Each wing of a 22 kg jet drone has one main spar, which must carry 9 g without help from the skins.

Datum: the body's middle plane and the wing's chord plane, 125 mm behind the leading edge.

- Skins, inner faces: +19.1 and −11.2 at 239 mm out; +10.9 and −6.2 at 540, the wing's end. They are bonded to the spar.
- Inner ribs, 4.76 thick, at 135 and 234: they slide on from the root, with slots from −7.1 to +15.1. They pass the bending on to a socket.
- Outer ribs drop on from above: at 313.7 (6.35 thick), 500 and 534 (6 thick). Their slots end at +8, +3 and +3.
- Bending at 9 g, leaving out the wing's own weight, which eases it: 75 N·m at the rib at 234, falling to zero at 135; 41 N·m at 313.7.
- 120 a year, the same piece for both wings.

The rib at 234 decides. Its slot leaves a root 22 mm high. In 3.04 mm sheet that has 245 mm³, so 75 N·m gives 305 MPa. 6061-T6 yields near 275; 7075-T6 reaches about 500, so that is the material. It needs no bends, which suits this alloy, and is cut flat by laser.

Beyond 239 mm the web widens to the full depth of the wing, about 30 mm, and tapers to under 17 at the end. It stays 0.2 mm off each skin for glue. The shoulder where it widens stops the rib at 234.

The outer ribs are half-lapped: the spar is notched from above down to +8, +3 and +3, with 0.1 mm of play on each side. At the first notch 17.9 mm of height remain, and 41 N·m gives about 250 MPa, less than at the root.

The sheet is anodised for bonding.

CAD program (build123d, mm):

```python
"""Spar. At 9 g it has 305 MPa at the rib at 234, without help from the skins"""

import math
from build123d import *

T_SHEET = 3.04
T_PLATE = 4.76
T_RIB = 6.35
PLY = 6
WING_LE = -990
CHORD_0 = 352
TAPER = 0.262
WING_THICK = 0.12
WING_UPPER = 0.62
ROOT_S = 135
CAP_S = 540
WING_SKIN = 1.5
EDGE_T = 1.2
AILERON_S = (320, 500)
RIB_S = (ROOT_S, 234, AILERON_S[0] - T_RIB, AILERON_S[1], 534)
RIB_T = (T_PLATE, T_PLATE, T_RIB, PLY, PLY)
SPAR_X = -1115
SPAR_ROOT = (-7, 15)
SPAR_LAP = (8, 3, 3)
SIDES = (-1, 1)  # lower, upper
CUT = Mode.SUBTRACT


def span(a, b, c, d):
    """A rectangle from a to b across and c to d up."""
    return Pos((a + b) / 2, (c + d) / 2) * Face.make_rect(abs(b - a), abs(d - c))


def foil_height(u, chord, share):
    """Height of a four-digit aerofoil's face at the fraction u of its chord; share is its greatest height over the chord."""
    return 10 * share * chord * (0.2969 * math.sqrt(u) - 0.126 * u - 0.3516 * u ** 2 + 0.2843 * u ** 3 - 0.1036 * u ** 4) + u * EDGE_T / 2


def chord_at(s):
    return CHORD_0 - TAPER * s


SHARE = {1: WING_THICK * WING_UPPER, -1: WING_THICK * (1 - WING_UPPER)}


def wing_height(s, x, face):
    return face * foil_height((WING_LE - x) / chord_at(s), chord_at(s), SHARE[face])


def web_outline(x, ends):
    """What fits between the skins at that place on the chord, drawn with the span as x."""
    edge = lambda s, face: (s, wing_height(s, x, face) - face * (WING_SKIN + 0.2))
    top, bottom = (Edge.make_three_point_arc(*[edge(s, face) for s in (ends[0], sum(ends) / 2, ends[1])]) for face in (1, -1))
    return Face(Wire([bottom, Edge.make_line(bottom @ 1, top @ 1), top, Edge.make_line(top @ 0, bottom @ 0)]))


shoulder = RIB_S[1] + RIB_T[1]
with BuildPart() as part:
    with BuildSketch():
        add(web_outline(SPAR_X, (ROOT_S, CAP_S)))
        add([span(0, shoulder, z, 40 * face) for face, z in zip(SIDES, SPAR_ROOT)], mode=CUT)
        add([span(s - 0.1, s + t + 0.1, z, 40) for s, t, z in zip(RIB_S[2:], RIB_T[2:], SPAR_LAP)], mode=CUT)
    extrude(amount=T_SHEET)

result = part.part
```
